A submerged pump in a parts washer sits in a steel housing whose open mouth, 150 x 240 mm with 20 mm corners, this part closes, keeping fingers out and leading detergent through a filter. Measured from the middle of the mouth, a foam pad 91 mm wide, 81 mm high and 10 mm thick lies against the outside, centred 54 mm down, in rails that need a flat face to 70 mm either side and 118 mm down; the housing has M4 threads at the middle of its top and of the side facing the user, 8 mm behind the mouth's edge. The pump's inlet is 16 mm wide, the liquid may fall to 3 mm below the pad's centre, grit must not block a 5.5 mm nozzle downstream, and 20,000 are needed a year.

The cover is a shallow pan drawn from 1 mm DC01 steel, which slips over the housing's mouth with 0.4 mm of play all round. There is no gasket: some liquid bypasses the pad through that gap, but nothing large enough to block a 5.5 mm nozzle.

Behind the pad are 42 holes of 8 mm, in six rows of seven. They back the foam and keep fingers out, while the foam does the filtering. The field is 80 x 68 mm, so the pad overlaps it on every side. At the lowest level two full rows are still covered, and 14 holes give 704 mm², over three times the inlet's 201 mm².

The 2 mm inside radius at the edge leaves the face flat over about 147 x 237 mm, which the rails need.

The skirt is 18 mm deep, enough to carry the two 5 mm screw holes 11 mm behind the face. The part is perforated and pierced after drawing, and powder coated once the rails are welded on.

The part in FreeCAD (millimetres):

```python
"""Housing cover, mouth up. The origin is the middle of its outer face, 3 mm outside the housing's mouth;
y points up the housing and -x toward the user. COVER_SCREWS alone is measured from the middle of the
housing's back, with +x toward the user, and COVER_AT carries it over to the cover."""

import FreeCAD as App
import Part
from FreeCAD import Vector

SHEET = 1
HOUSING_W = 150
HOUSING_L = 240
HOUSING_H = 80
HOUSING_R = 20
COVER_H, COVER_PLAY, COVER_Z, COVER_SCREW_Z, COVER_HOLE = 18, 0.4, HOUSING_H + 3, 72, 5
FILTER_DROP = 54
SIEVE_HOLE = 8
SIEVE = (12, 12, 7, 6)


def block(core, r, bend, z, h):
    """A block that reaches r beyond the core rectangle, with round corners and a rounded bottom edge."""
    x, y = core[0] / 2 + r, core[1] / 2 + r
    body = Part.makeBox(2 * x, 2 * y, h, Vector(-x, -y, z))
    body = body.makeFillet(r, [e for e in body.Edges if e.BoundBox.ZLength > h / 2])
    return body.makeFillet(bend, [e for e in body.Edges if e.BoundBox.ZMax < z + h / 2])


def drawn(core, r, bend, h, t):
    """A pressing, mouth up: r is the outer corner radius, bend the inside radius at the floor."""
    return block(core, r, bend + t, 0, h).cut(block(core, r - t, bend, t, h - t))


HOUSING_CORE = (HOUSING_W - 2 * HOUSING_R, HOUSING_L - 2 * HOUSING_R)
COVER_SCREWS = [
    App.Placement(Vector(HOUSING_W / 2, 0, COVER_SCREW_Z), App.Rotation(Vector(0, 1, 0), 90)),
    App.Placement(Vector(0, HOUSING_L / 2, COVER_SCREW_Z), App.Rotation(Vector(1, 0, 0), -90)),
]  # front and top, in a driver's reach
COVER_AT = App.Placement(Vector(0, 0, COVER_Z), App.Rotation(Vector(0, 1, 0), 180))

cover = drawn(HOUSING_CORE, HOUSING_R + COVER_PLAY + SHEET, 2, COVER_H, SHEET)

holes = []
dx, dy, nx, ny = SIEVE
for i in range(nx):
    for j in range(ny):
        at = Vector((i - (nx - 1) / 2) * dx, (j - (ny - 1) / 2) * dy - FILTER_DROP, -SHEET)
        holes.append(Part.makeCylinder(SIEVE_HOLE / 2, 3 * SHEET, at))
for at in COVER_SCREWS:
    hole = Part.makeCylinder(COVER_HOLE / 2, 4 * SHEET, Vector(0, 0, -2 * SHEET))
    holes.append(hole.transformed((COVER_AT * at).toMatrix()))

result = cover.cut(holes)
Part.show(result)
```
